Under an encoder's glass disc sits an infrared emitter, and something has to hold it there and keep the board's spacers upright during assembly. Datum: the flat bracket face it lies on, motor axis as centre; 20,000 a year.

The bracket has a rim of inside radius 33, 3.5 high. Three brass spacers, 6 mm across and 7 long, stand on the face at radius 27, at 0°, 120° and 240°. Two 2 mm dowels pass at (0, ±28). Screw heads at radius 18, on the spacers' angles, reach radius 20.9 and z 1.0.

The disc turns at z 4.0 with radius 22. The emitter is 4.6 mm across and 2.3 high with its lens; it belongs at radius 19.5, 60°. Its two leads, 2.54 apart, run outward to radius 26 and then up. Cables and an earth screw need the sector from 135° to 225°. The space reaches 100 °C, and the board's screws must not load this piece.

A light, insulating piece with a cup and three sockets is a moulding. Glass-filled PBT keeps its shape at 100 °C.

It is a ring 1.2 mm thick, centred in the bracket's rim with 0.15 mm clear all round. The inner radius of 22.5 clears the screw heads, and a 90° opening leaves the cables their sector.

At 60° a tongue reaches inward under the disc. It carries a cup of 4.7 mm bore with 1.2 mm walls, open outward for the leads. The emitter stands on the 1.2 mm floor, so its lens ends at z 3.5, 0.5 below the disc. The cup ends at z 3.0.

Three posts, 8.4 mm across and 3.5 high, grip the spacers in 5.96 mm holes. They stay outside the disc's edge by 0.8 mm. The holes go right through, so the spacers stand on the bracket and take the screws' load. The dowels pass 2.9 mm holes freely. A flat on the rim sinks the gate's stub.

CAD program (FreeCAD, mm):

```python
"""Encoder holder. Ring, open toward the cables, with a cup for the emitter and three posts that carry the board's spacers."""

import math
import FreeCAD as App
import Part
from FreeCAD import Vector

square = 80
draft = 1
lead_in = 0.5
clear = {2.5: 2.9, 3: 3.4, 4: 4.5}  # clearance holes
post_r = 27
cover_spigot_in = 33
track_r = 19.5
optics_angle = 60
holder_in, holder_thick, holder_open, post_d, post_high, cup_wall, cup_high = 22.5, 1.2, 90, 8.4, 3.5, 1.2, 1.8
holder_r, gate_flat = cover_spigot_in - 0.15, 0.6  # a flat on its pilot sinks the gate's stub
spacer_d, spacer_press = 6, 0.04  # the board is screwed down on metal
board_dowel_r = 28
emitter_d = 4.6
lead_pitch = 2.54
lead_r = 26


def polar(r, angle):
    return Vector(r * math.cos(math.radians(angle)), r * math.sin(math.radians(angle)), 0)


post_holes = [polar(post_r, 120 * k) for k in range(3)]
board_dowels = [Vector(0, side * board_dowel_r, 0) for side in (-1, 1)]

origin, up = Vector(0, 0, 0), Vector(0, 0, 1)
cup_r = emitter_d / 2 + 0.05

# ring
holder = Part.makeCylinder(holder_r, holder_thick)
holder = holder.cut(Part.makeBox(2 * gate_flat, holder_r, holder_thick, Vector(holder_r - gate_flat, -holder_r / 2, 0)))
holder = holder.cut(Part.makeCylinder(holder_in, holder_thick))
opening = Part.makePolygon([origin, polar(square, 180 - holder_open / 2), polar(square, 180 + holder_open / 2), origin])
holder = holder.cut(Part.Face(opening).extrude(Vector(0, 0, holder_thick)))

# pad under the cup, running out into the ring
pad_r = cup_r + cup_wall + 0.5
pad = Part.makeCylinder(pad_r, holder_thick, Vector(track_r, 0, 0))
pad = pad.fuse(Part.makeBox(lead_r - track_r, 2 * pad_r, holder_thick, Vector(track_r, -pad_r, 0)))
holder = holder.fuse(pad.rotated(origin, up, optics_angle)).removeSplitter()

rim = [e for e in holder.Edges
       if isinstance(e.Curve, Part.Circle) and e.Curve.Radius > post_r and abs(e.CenterOfMass.z) < 0.001]
holder = holder.makeChamfer(lead_in, rim)

# posts
post_rise = post_high - holder_thick
post_top_r = post_d / 2 - post_rise * math.tan(math.radians(draft))
posts = [Part.makeCone(post_d / 2, post_top_r, post_rise, p + Vector(0, 0, holder_thick)) for p in post_holes]

# cup, open toward the leads
cup_base = Vector(track_r, 0, holder_thick)
cup = Part.makeCylinder(cup_r + cup_wall, cup_high, cup_base)
cup = cup.cut(Part.makeCylinder(cup_r, cup_high, cup_base))
lead_gap = lead_pitch + 1
cup = cup.cut(Part.makeBox(emitter_d, lead_gap, cup_high, cup_base - Vector(0, lead_gap / 2, 0)))
cup = cup.rotated(origin, up, optics_angle)

holder = holder.multiFuse(posts + [cup]).removeSplitter()

# holes
below = Vector(0, 0, -1)
for p in post_holes:
    holder = holder.cut(Part.makeCylinder((spacer_d - spacer_press) / 2, post_high + 2, p + below))
for p in board_dowels:
    holder = holder.cut(Part.makeCylinder(clear[2.5] / 2, post_high + 2, p + below))

result = holder.removeSplitter()
Part.show(result)
```
